A model aircraft's right wing is moulded hollow and open below. This part closes it and houses what must be reached from underneath. Make 4,000 a year, as light as possible.

In mm, x aft, y right, z up:

- Flat underside: z 212 from y 22 to 491, rising to 219.5 at y 1075. Leading edge: x 286, 289 and 316 there. The hollow to be closed runs on to y 1120, where the underside lies at about z 225.
- Hinge line, 3 above the underside: x 480 to y 491, then to x 452 at y 1075. Hinge leaves reach 10 forward, at y 128, 281, 445, 536, 746 and 1020.
- Spar tubes to support: 14 across at x 348, z 229, to y 402, then 11.9 to y 950; 10 across at x 421, z 225.5, to y 262.
- Two 9 g servos on their sides, shafts 58 ahead of the hinge line, ears at y 292 and 765.
- Their leads, 3.3 × 1.1 each, run to a root plug 16 wide at x 445.
- A latch at x 404 is pressed from below at y 51 to 59.
- The balance point, x 360, must be findable by finger.

Most of this panel is skin, so I mould it in EPO foam at 150 g/l and only 3.1 mm thick. It starts 5 mm behind the leading edge and stops 4.2 mm short of the hinge line. It leaves out the ground round each hinge leaf, where the wing stays solid.

Everything reached from below is formed in the panel. Two wells with 3 mm roofs hold the servos, their arms and the start of their leads. A channel 3.6 mm wide and 5.5 mm deep runs 35 mm ahead of the hinge line and takes both leads on edge, side by side. It lies in a ridge, which also stiffens the skin.

Webs 3.4 mm thick rise to the undersides of the spar tubes and tie them to the skin. Openings at the root clear the latch and the plug. A ring and a line, raised 0.4 mm, mark the balance point. All pockets open downward with draft.

The model, in FreeCAD:

```python
"""Right wing panel."""

import math
import FreeCAD as App
import Part
from FreeCAD import Vector

CLARK_TOP = [(1, 0), (0.9, 0.24), (0.8, 0.45), (0.7, 0.63), (0.6, 0.78), (0.5, 0.9), (0.4, 0.975), (0.3, 1), (0.2, 0.97), (0.1, 0.82), (0.05, 0.675), (0.0125, 0.465)]
CLARK_NOSE = [(0, 0.29), (0.0125, 0.165), (0.05, 0.075), (0.1, 0.03), (0.18, 0)]
EDGE, TIP_EDGE_GAIN = 3.2, 0.013  # thickness of foam trailing edges, which grows along the raised tip
ROOT, BREAK, OUTER = (22, 286, 517, 212, 33), (491, 289, 514, 212, 31), (1075, 316, 488, 219.5, 21)
TIP = [OUTER, (1102, 321, 487, 221.5, 19.5), (1128, 337, 487, 227, 16.5), (1152, 363, 489, 234, 13), (1173, 400, 494, 243, 9.5), (1189, 448, 502, 251, 6.5), (1200, 494, 510, 255.5, 5)]
HINGE_X, HINGE_X_OUTER, HINGE_UP = 480, 452, 3
SPARS = [(348, 229, 14, 380, 12, 698), (421, 225.5, 10, 240, 8, 524)]
OUTER_SPAR_L = 600
JOINER_PLAY = 0.1
GLUE = 0.05
JOINER_FLOAT = 1.2  # at each end of the front joiner, so that it never holds a wing off its latch
FOAM_SKIN = 3.1
RIB_T = 3.4
PANEL_FRONT = 5
PANEL_REAR = 4.2
HINGE_LAND = (13.6, 19.4)  # stays solid round each hinge's leaf: length, width
WING_PANEL_Y = 1120
CLIP_X = 404
CLIP_W = 13
CLIP_Z = 216
CLIP_OPENING = (48, 83)
LEAD_X, LEAD_W, LEAD_DEEP = -35, 3.6, 5.5  # channel for the servo leads, ahead of the hinge line
ROOT_PLUG = (16, 9, 8)
ROOT_PLUG_Z = 217
MARK_X, MARK_RING, MARK_LINE, MARK_W, MARK_HIGH = 360, (132, 16), (200, 224), 1.2, 0.4  # the raised balance mark under each wing: y and diameter; from y to y
FLAP_HINGES = (128, 281, 445)
AILERON_HINGES = (45, 255, 530)
FLAP_HORN = 310
AILERON_HORN = 295
STOPPER_BORE_Z = 3
SERVO_L, SERVO_W, SERVO_DOWN, SERVO_UP = 22.8, 12.2, 15.9, 6.8
SERVO_EARS = 32.3
SERVO_EAR_T = 2.5
SERVO_MID = -5.3
ARM_TOP = 15
WING_SERVO = (-58, 3.3)  # x and z of its shaft


def tan(degrees):
    return math.tan(math.radians(degrees))


def eased(rows, at):
    """The row at that station, on curves that pass through the given rows and never overshoot them."""
    k = max(0, min(sum(r[0] <= at for r in rows), len(rows) - 1) - 1)
    rates = [[(v - u) / (b[0] - a[0]) for u, v in zip(a, b)] for a, b in zip(rows, rows[1:])]
    slopes = [[2 * p * q / (p + q) if p * q > 0 else 0 for p, q in zip(rates[max(i - 1, 0)], rates[min(i, len(rates) - 1)])] for i in (k, k + 1)]
    h = rows[k + 1][0] - rows[k][0]
    t = (at - rows[k][0]) / h
    return [(1 + 2 * t) * (1 - t) ** 2 * a + t * (1 - t) ** 2 * h * p + t * t * (3 - 2 * t) * b + t * t * (t - 1) * h * q for a, b, p, q in zip(rows[k], rows[k + 1], *slopes)]


def between(a, b, at):
    """The row at that station on the straight line through two rows."""
    return [u + (v - u) * (at - a[0]) / (b[0] - a[0]) for u, v in zip(a, b)]


def polygon(points):
    return Part.makePolygon(points + points[:1])


def wedge(x0, x1, y0, y1, z0, z1, draft=1.0):
    """A block that narrows from z0 to z1."""
    d = abs(z1 - z0) * tan(draft)
    (x0, x1), (y0, y1) = sorted((x0, x1)), sorted((y0, y1))
    ends = [polygon([Vector(x0 + e, y0 + e, z), Vector(x1 - e, y0 + e, z), Vector(x1 - e, y1 - e, z), Vector(x0 + e, y1 - e, z)]) for z, e in ((z0, 0), (z1, d))]
    return Part.makeLoft(ends, True, True)


def wing_rib(y, front, rear, bottom, thick):
    """The section's curve from the trailing edge over the nose, its flat bottom and its blunt edge."""
    edge = EDGE + TIP_EDGE_GAIN * max(y - OUTER[0], 0)
    top = [Vector(front + u * (rear - front), y, bottom + v * thick + edge * (1 - v) * max(u - 0.3, 0) / 0.7) for u, v in CLARK_TOP]
    nose = [Vector(front + u * (rear - front), y, bottom + v * thick) for u, v in CLARK_NOSE]
    knots = [-math.sqrt(u) for u, _ in CLARK_TOP] + [math.sqrt(u) for u, _ in CLARK_NOSE]
    curve = Part.BSplineCurve()
    curve.interpolate(Points=top + nose, Parameters=knots)
    corner = Vector(rear, y, bottom)
    return Part.Wire([curve.toShape(), Part.LineSegment(nose[-1], corner).toShape(), Part.LineSegment(corner, top[0]).toShape()])


def wing_row(y):
    return between(ROOT, BREAK, y) if y <= BREAK[0] else between(BREAK, OUTER, y) if y <= OUTER[0] else eased(TIP, y)


def wing_skin(start=ROOT[0]):
    panel = Part.makeLoft([wing_rib(*row) for row in (wing_row(start), BREAK, OUTER)], True, True)
    tip = Part.makeLoft([wing_rib(*row) for row in TIP], True, False, False, 8)
    return panel.fuse(tip).Solids[0]


ROOT_PLUG_X = HINGE_X + LEAD_X


def hinge_line(origin, along, up):
    along = Vector(along).normalize()
    aft = along.cross(up).normalize()
    return App.Placement(origin, App.Rotation(aft, along, aft.cross(along), "XYZ"))


AILERON_WAY = Vector(HINGE_X_OUTER - HINGE_X, OUTER[0] - BREAK[0], OUTER[3] - BREAK[3])
FLAP = hinge_line(Vector(HINGE_X, 0, ROOT[3] + HINGE_UP), Vector(0, 1, 0), Vector(0, 0, 1))
AILERON = hinge_line(Vector(HINGE_X, BREAK[0], BREAK[3] + HINGE_UP), AILERON_WAY, Vector(0, -AILERON_WAY.z, AILERON_WAY.y))
WING_HINGES = [(FLAP, FLAP_HINGES), (AILERON, AILERON_HINGES)]
ROD_PLANE = ARM_TOP + 0.2 + STOPPER_BORE_Z  # from a servo's ears to its rod


def hinge_lands(places, margin):
    """What the panels leave out round the leaves of a fixed surface."""
    length, width = HINGE_LAND
    return [wedge(-length - margin, 9, y - width / 2 - margin, y + width / 2 + margin, -14, 45, -0.6) for y in places]


def servo_pocket(y):
    """Room for a servo on its side, its ears, its arm and stopper, and its lead."""
    x, z = WING_SERVO
    ears, mid, roof = y - ROD_PLANE, x + SERVO_MID, z + SERVO_W / 2 + GLUE
    sunk = lambda x0, x1, y0, y1, top=roof: wedge(x0, x1, y0, y1, top, -12, -1)
    return [sunk(mid - SERVO_L / 2 - 0.1, mid + SERVO_L / 2 + 0.1, ears - SERVO_DOWN - 0.1, ears + SERVO_UP + 2),
            sunk(mid - SERVO_EARS / 2 - 0.2, mid + SERVO_EARS / 2 + 0.2, ears - 0.1, ears + SERVO_EAR_T + 0.1),
            sunk(x - 20, x + 13, ears + SERVO_UP, y + 8),
            sunk(x, LEAD_X, ears - SERVO_DOWN + 0.1, ears - SERVO_DOWN + 6, LEAD_DEEP - HINGE_UP - 0.5)]


OUTER_SPAR_Y = SPARS[0][5] / 2 + JOINER_FLOAT  # its end stops the joiner
CHANNELS = [(*SPARS[0][:3], ROOT[0], ROOT[0] + SPARS[0][3]), (*SPARS[0][:2], SPARS[0][4] - JOINER_PLAY, ROOT[0] + SPARS[0][3], OUTER_SPAR_Y + OUTER_SPAR_L), (*SPARS[1][:3], ROOT[0], ROOT[0] + SPARS[1][3])]


def prism(corners, z0, z1):
    """A plan, drawn up from z0 to z1 with draft."""
    inset = (z1 - z0) * tan(0.6)
    base = [Vector(x, y, z0) for x, y in corners]
    top = []
    for before, corner, after in zip(base[-1:] + base[:-1], base, base[1:] + base[:1]):
        a, b = (corner - before).normalize(), (after - corner).normalize()
        inward = Vector(0, 0, 1).cross(a + b) * (inset / (1 + a.dot(b)))  # the corners run anticlockwise
        top.append(corner + inward + Vector(0, 0, z1 - z0))
    return Part.makeLoft([polygon(base), polygon(top)], True, True)


def belly_plan(start, margin):
    """The outline of the panel that closes the wing from below, less a margin."""
    rows = [wing_row(y) for y in (start, BREAK[0], OUTER[0] - 3, TIP[1][0] - 2, WING_PANEL_Y - margin)]
    hinge_x = lambda y: HINGE_X if y <= BREAK[0] else between((BREAK[0], HINGE_X), (OUTER[0], HINGE_X_OUTER), y)[1]
    plan = prism([(hinge_x(y) - PANEL_REAR - margin, y) for y, *_ in (*rows[:2], rows[-1])] + [(front + PANEL_FRONT + margin, y) for y, front, *_ in rows[::-1]], 205, 250)
    return plan.cut([land.transformed(line.toMatrix()) for line, places in WING_HINGES for land in hinge_lands(places, margin)]).Solids[0]


def belly_layer(margin, depth):
    """All that lies within the panel's outline, up to a depth inside the wing's underside."""
    return min(belly_plan(ROOT[0] - 5, margin).cut(wing_skin(0).translated(Vector(0, 0, depth))).Solids, key=lambda s: s.CenterOfMass.z)


LEAD_RUNS = [(FLAP, ROOT[0] - 4, BREAK[0] + 1), (AILERON, -1, AILERON_HORN - ROD_PLANE - SERVO_DOWN + 7)]


def lead_ways(wall):
    """The channel for the servo leads; with a wall, the ridge that it lies in."""
    return [wedge(LEAD_X - LEAD_W / 2 - wall, LEAD_X + LEAD_W / 2 + wall, y0, y1 + wall * (line is AILERON), LEAD_DEEP - HINGE_UP + wall, -12, -1).transformed(line.toMatrix()) for line, y0, y1 in LEAD_RUNS]


def clip_pocket(y0, y1, z):
    return wedge(CLIP_X - CLIP_W / 2 - 0.4, CLIP_X + CLIP_W / 2 + 0.4, y0, y1, z, 200, -1)


def plug_pocket(grow=0.0):
    half = ROOT_PLUG[0] / 2 + GLUE + grow
    return wedge(ROOT_PLUG_X - half, ROOT_PLUG_X + half, ROOT[0] - 4, ROOT[0] + ROOT_PLUG[1] + GLUE + grow, ROOT_PLUG_Z + ROOT_PLUG[2] / 2 + GLUE + grow, 200, -0.6)


def balance_mark():
    (ring_y, d), (y0, y1) = MARK_RING, MARK_LINE
    low, height = ROOT[3] - MARK_HIGH, 1 + MARK_HIGH
    centre = Vector(MARK_X, ring_y, low)
    ring = Part.makeCylinder(d / 2, height, centre).cut(Part.makeCylinder(d / 2 - MARK_W, height, centre))
    line = Part.makeBox(MARK_W, y1 - y0, height, Vector(MARK_X - MARK_W / 2, y0, low))
    return ring.Solids + [line]


def belly_form():
    """The right wing's underside panel, with the lead channel, the servo wells and the webs under the spars."""
    x, z = WING_SERVO
    wells = [(FLAP, FLAP_HORN), (AILERON, AILERON_HORN)]
    body = belly_layer(0, FOAM_SKIN)
    body = body.fuse(lead_ways(FOAM_SKIN))
    body = body.fuse([wedge(x - 25.5, LEAD_X - LEAD_W, y - ROD_PLANE - SERVO_DOWN - 3.5, y + 11.5, z + SERVO_W / 2 + FOAM_SKIN, -12, -1).transformed(line.toMatrix()) for line, y in wells])
    body = body.fuse([wedge(spar_x - RIB_T / 2, spar_x + RIB_T / 2, y0 - 4, y1, spar_z - d / 2 - GLUE, 206, -0.6) for spar_x, spar_z, d, y0, y1 in (CHANNELS[0], (*CHANNELS[1][:3], CHANNELS[1][3] + 4.3, CHANNELS[1][4]), CHANNELS[2])])
    body = body.common(wing_skin())
    body = body.fuse(balance_mark()).removeSplitter()
    pockets = [*lead_ways(0), clip_pocket(*CLIP_OPENING, CLIP_Z), plug_pocket(0.1), *(pocket.transformed(line.toMatrix()) for line, y in wells for pocket in servo_pocket(y))]
    return body.Solids[0], pockets


body, pockets = belly_form()
result = body.cut(pockets).removeSplitter()
Part.show(result)
```
